This piece joins a headphone's folding arm to the band's slider. Origin on the pin axis; x outward, y up, z along the pins; mm.

- Slider knuckles: radius 3, |z| 1.5 to 7. Two 2 x 8 grooved pins, |z| 3 to 11, sit fast in this piece.
- Open stop: slider shoulders at y 2.8, x 2 to 3.8, |z| 7 to 9.5.
- Stop after folding 80° inward: slider steps at |z| 4.4 to 7, radius 1.9 to 3, faces at 178° from +x.
- Hold a leaf spring 0.7 thick and 17 wide, inner face at x 1.6, y −23 to −5, with a narrower tip up to y 2. A cam pushes its tip outward with up to 105 N, at y −0.4.
- Arm: inner face of radius 90 about (−85.6, −5.1). Its two 3.6 bosses cross (0.6, −24.8) at z ±4.4, rising 27° inwards.
- Cover cavity: 28.4 wide, inner wall of radius 98.5 about (−98.5, −6.6), with a window 22.6 wide from y −5 up for the ears and knuckles. Screwed to the arm's bosses, the cover presses this piece on the arm with two 5.8 pillars, which end round the bosses at x −0.3.
- A 1.6 cable passes at z 0.
- Spreading: 5.4 N, 58 below the pin.
- 100,000 a year.

Small ears, stops and a highly loaded spring seat in one piece suit zinc die casting. The pin hole is drilled afterwards, and the casting is tumbled and chrome plated.

The leaf works as a lever. Its tail rests on two tabs at y −21, and a bridge at y −12.3 holds its middle. With 105 N at the tip the tail takes 105 x 11.9/8.7 = 144 N, so the bridge takes about 250 N.

The bridge is 7 mm long, 1.7 mm thick on average and spans 18 mm. An even load would bend it at 250 x 18/12 = 375 N mm, or about 110 MPa, which is high for a zinc casting. A hollow 0.11 mm deep in its seat lets the leaf bear near the ends instead, beside two 4.5 mm rails.

The ears are about 3.7 mm thick at the pins. Lugs inside them stop the fold. Long slots in the tabs pass the arm's slanted bosses, and a gap between the tabs passes the cable.

The model, in CadQuery:

```python
"""Lower hinge."""

from math import cos, radians, sin, tan
import cadquery as cq

WIDTH = 32
PLATE = 2
TOP_Y, CROWN_R, SIDE_R = 89, 76, 128
PAD_ARC, CLAMP_ARC, COVER_ARC = 49, 9.5, 25
BOSS_HOLE = 3.9
SLIDER_W = 14
PLAY = 0.15
PIN_X = 77
PIN_Y = -5
KNUCKLE_R = 3
HINGE_W = 22
CABLE_GAP = 3
PIN_D = 2
SHOULDER_ARC = 1
HUB_R = 1.9
STOP_Z = 4.4
STOP_FACE = -102
CLICK_T, CLICK_W, CLICK_R, CLICK_X = 0.7, 17, 0.7, 1.6
EAR_END = -5
SEAT_FRONT = -9
SEAT_Y = -12.3
SEAT_END = -16
TAB_Y = -21
TAB_END = -29.5
VAULT_H, VAULT_R, ROOT_R, WINDOW_R = 0.15, 300, 0.5, 2
SEAT_LINE = ((-6, 0), (-1.2, 0), (0, 0.02), (0.5, 0.25), (6, 0.5))  # from SEAT_Y, and up from the spring
RAIL_Z, RAIL_W, TAB_X = CLICK_W / 2 + ROOT_R, 4.5, -0.3
ARM_SCREW_X = 3.9
ARM_SCREW_Y = -26.5
ARM_SCREW_Z = 4.4
ARM_R = 92
CUP_LEAN = 27


def along(radius, angle):
    """A step along an arc whose centre lies on -x."""
    return cq.Location((-radius, 0, 0), (0, 0, 1), angle) * cq.Location((radius, 0, 0))


def polar(radius, angle):
    return radius * cos(radians(angle)), radius * sin(radians(angle))


# the band's places, seen from the hinge pin
TOP = cq.Location((-PIN_X, TOP_Y - PIN_Y, 0), (0, 0, 1), 90)
CLAMP = TOP * along(CROWN_R, -PAD_ARC - CLAMP_ARC / 2)
COVER = CLAMP * along(CROWN_R, -CLAMP_ARC / 2) * along(SIDE_R, -COVER_ARC / 2)
SEAM = COVER * along(SIDE_R, -COVER_ARC / 2)


def outline(*points, radii=()):
    """A polygon; radii rounds its corners, in the same order."""
    shape = cq.Sketch().polygon([*points, points[0]])
    for point, radius in zip(points, radii):
        if radius:
            shape = shape.vertices(cq.selectors.NearestToPointSelector((*point, 0))).fillet(radius).reset()
    return shape


def boss_slot(x0, x1):
    """Where the arm's slanted bosses pass through a plate between x0 and x1: the slot's middle and its length."""
    slant = radians(CUP_LEAN)
    return ARM_SCREW_Y + (ARM_SCREW_X - (x0 + x1) / 2) * tan(slant), BOSS_HOLE / cos(slant) + (x1 - x0) * tan(slant)


def under_arm():
    """All that lies inside the arm's inner face."""
    return cq.Workplane(cq.Plane(SEAM * cq.Location((-ARM_R, 0, 0)))).cylinder(WIDTH, ARM_R - PLATE)


def click_windows():
    """The click spring's room in the lower hinge, before and behind its seat"""
    height = 4
    spread = height * tan(radians(3))

    def front(grow):
        ear, rail = SLIDER_W / 2 + PLAY + grow, RAIL_Z + grow
        radii = (0, 0, CLICK_R + grow, WINDOW_R + grow)
        side = [(8 + grow, ear), (EAR_END + grow, ear), (EAR_END + grow, rail), (SEAT_FRONT - grow, rail)]
        return outline(*side, *[(y, -z) for y, z in reversed(side)], radii=radii + radii[::-1])

    def back(grow):
        y0, y1, rail = SEAT_END - 20 - grow, SEAT_END + grow, RAIL_Z + grow
        return outline((y0, -rail), (y1, -rail), (y1, rail), (y0, rail), radii=(WINDOW_R + grow,) * 4)

    windows = [
        cq.Workplane("YZ", origin=(CLICK_X, 0, 0))
        .placeSketch(window(0), window(spread).moved(cq.Location((0, 0, height))))
        .loft(ruled=True)
        for window in (front, back)
    ]
    return windows[0].union(windows[1])


def lower_hinge_casting():
    """Two ears; behind them: two rails that bear the click spring's moment, its seat, and two tabs under its tail, slotted for the arm's bosses."""
    half, inner = HINGE_W / 2, SLIDER_W / 2

    cheek = (
        cq.Workplane("XZ", origin=(0, WIDTH / 2, 0))
        .polyline([(-4, inner + 0.25), (-4, half - 0.25), (5, half), (5, inner)])
        .close()
        .extrude(WIDTH)
    )
    # the face that meets the slider's shoulder
    shoulder = cq.Workplane(cq.Plane(SEAM * along(SIDE_R, -SHOULDER_ARC))).box(
        WIDTH, WIDTH, 2 * WIDTH, centered=(True, False, True)
    )
    ears = (
        cq.Workplane("XY")
        .moveTo(*polar(KNUCKLE_R, 230))
        .threePointArc((-KNUCKLE_R, 0), (0, KNUCKLE_R))
        .lineTo(0, 4)
        .lineTo(6, 4)
        .lineTo(6, EAR_END - 0.6)
        .lineTo(0.5, EAR_END + 0.1)
        .close()
        .extrude(half + 0.5)
        .intersect(cheek)
        .cut(shoulder)
        .mirror("XY", union=True)
    )

    rails = RAIL_Z + RAIL_W
    flanks = (
        cq.Workplane("XZ", origin=(0, 2 * WIDTH, 0))
        .polyline([(-1, -rails + 0.2), (-1, rails - 0.2), (5, rails), (5, -rails)])
        .close()
        .extrude(4 * WIDTH)
    )
    depth = 4
    spread = 2 * depth * tan(radians(2))
    spring_room = (
        cq.Workplane("YZ", origin=(CLICK_X, TAB_Y + 15, 0))
        .rect(30, 2 * RAIL_Z)
        .workplane(offset=-depth)
        .rect(30 + spread, 2 * RAIL_Z + spread)
        .loft(ruled=True)
    )
    cable_room = (
        cq.Workplane("YZ", origin=(CLICK_X, 0, 0))
        .rect(-3 * TAB_END, CABLE_GAP - 0.6)
        .workplane(offset=-depth)
        .rect(-3 * TAB_END + spread, CABLE_GAP - 0.6 + spread)
        .loft(ruled=True)
    )
    # the bent spring lies flat on a sloped land, and the vault leads its force in beside the rails
    vault = outline(
        (0, -RAIL_Z), (VAULT_H, 0), (0, RAIL_Z), (-2, RAIL_Z), (-2, -RAIL_Z), radii=(ROOT_R, VAULT_R, ROOT_R)
    )
    seat = (
        cq.Workplane("XZ", origin=(0, SEAT_Y, 0))
        .placeSketch(*[vault.moved(cq.Location((CLICK_X + CLICK_T + rise, 0, -y))) for y, rise in SEAT_LINE])
        .loft(ruled=True)
    )
    frame = (
        cq.Workplane("XY", origin=(0, 0, -WIDTH / 2))
        .polyline([(6, -1.8), (0.2, -2), (TAB_X, TAB_Y), (TAB_X, TAB_END), (6, TAB_END - 0.2)])
        .close()
        .extrude(WIDTH)
        .intersect(flanks)
        .cut(spring_room)
        .cut(cable_room)
        .cut(seat)
    )

    # the fold's stops
    stops = (
        cq.Workplane("XY", origin=(0, 0, STOP_Z + 0.3))
        .polyline(
            [
                polar(HUB_R + 0.15, STOP_FACE),
                polar(3.8, STOP_FACE),
                (0.5, EAR_END + 0.1),
                (3, EAR_END + 0.1),
                (3, -2.65),
            ]
        )
        .close()
        .extrude(inner + 0.2 - STOP_Z)
        .mirror("XY", union=True)
    )

    y, length = boss_slot(TAB_X, CLICK_X)
    slot_depth = 3
    slot_spread = 2 * slot_depth * tan(radians(2))
    slot = (
        cq.Workplane("YZ", origin=(CLICK_X, y, ARM_SCREW_Z))
        .slot2D(length, BOSS_HOLE)
        .workplane(offset=-slot_depth)
        .slot2D(length + slot_spread, BOSS_HOLE + slot_spread)
        .loft(ruled=True)
    )
    return (
        ears.union(frame)
        .union(stops)
        .cut(click_windows())
        .intersect(under_arm())
        .cut(slot)
        .cut(slot.mirror("XY"))
    )


hinge = lower_hinge_casting().cut(cq.Workplane("XY").cylinder(WIDTH, PIN_D / 2))

result = hinge
```
